- At each end of a sleeper-laying tool, this part holds the ends of two slide shafts. Three loaded sections travel on them.
- Datum: middle of the underside of the horizontal end plate above it, which is 740 long and 100 wide.
- Shaft axes: 80 below, at ±190. The shafts are 59.8 in diameter and end flush with this part's outer face, where a 76 mm washer and an M20 screw hold each.
- Load per shaft end: up to 10 kN, doubled for shock.
- Stops and gussets meet it at ±110, within 60 of the top. Through the stops a section may push with 31 kN along the shafts.
- Four M16 screws hold the end plate from below. Their heads, 24 in diameter and at ±60, lie 6 from this part's outer face and 8 from its inner face.
- Each shaft is one bar from end to end, so the seats must line up with those at the far end.
- 24 a year.

Both seats have to be in one piece to keep the shafts parallel, so this is a single 20 mm S355 plate. The laser cuts the outline, then the two 60 mm seats are bored in one setting. The 0.2 mm of play lets the long shafts be fed in.

At 20 kN, a seat bears 20,000 / (60 x 20) = 17 MPa. Below each seat 25 mm of plate remain, and its two shear planes see about 20 MPa.

The top edge is 536 long. It is welded to the end plate along both faces, except at the 20 mm stops inside, at the 10 mm gussets outside, and for 40 mm beside each screw head, which needs a flat seat. That leaves 416 mm inside and 436 mm outside. With 4 mm throats, the 40 kN of both shafts make 40,000 / (852 x 4) = 12 MPa. Two rounded lobes reach down around the seats, and the edge between them is raised to 100 below the top, as no shaft load hangs there. The push along the shafts goes into the stops and gussets, so the plate needs no ribs of its own.

The part in build123d (millimetres):

```python
"""Hanging plate, drawn flat: X runs along the end plate, Y is up, and Z = 0 is the face toward the sections.

The datum, on the end plate's underside, lies at X = 0, Y = 890, Z = 8.
"""

from build123d import *

T20 = 20
BEAM_Z = 930
EYE_Z = BEAM_Z - 2 * T20
SHAFT = 60
SHAFT_Y = 190
SHAFT_Z = 810


def outline(*corners):
    """A polygon through corners (x, y) or (x, y, radius)."""
    with BuildSketch() as sketch:
        Polygon(*[c[:2] for c in corners], align=None)
        for x, y, radius in (c for c in corners if len(c) == 3):
            fillet(sketch.vertices().sort_by_distance((x, y, 0))[0], radius)
    return sketch.sketch


def symmetric(*half):
    """The outline of which these corners are the half at +x."""
    return outline(*half, *[(-c[0], *c[1:]) for c in reversed(half) if c[0]])


def holes(diameter, places):
    with BuildSketch() as sketch:
        with Locations(*places):
            Circle(diameter / 2)
    return sketch.sketch


CUT = Mode.SUBTRACT


def plate(shape, thickness, *cutouts):
    """A flat plate from z = 0 up, less its holes and windows."""
    with BuildPart() as part:
        with BuildSketch():
            add(shape)
            for cutout in cutouts:
                add(cutout, mode=CUT)
        extrude(amount=thickness)
    return part.part


shape = symmetric((268, EYE_Z), (238, 755, 50), (150, 755, 50), (105, 790, 30))

result = plate(shape, T20, holes(SHAFT, [(-SHAFT_Y, SHAFT_Z), (SHAFT_Y, SHAFT_Z)]))
```
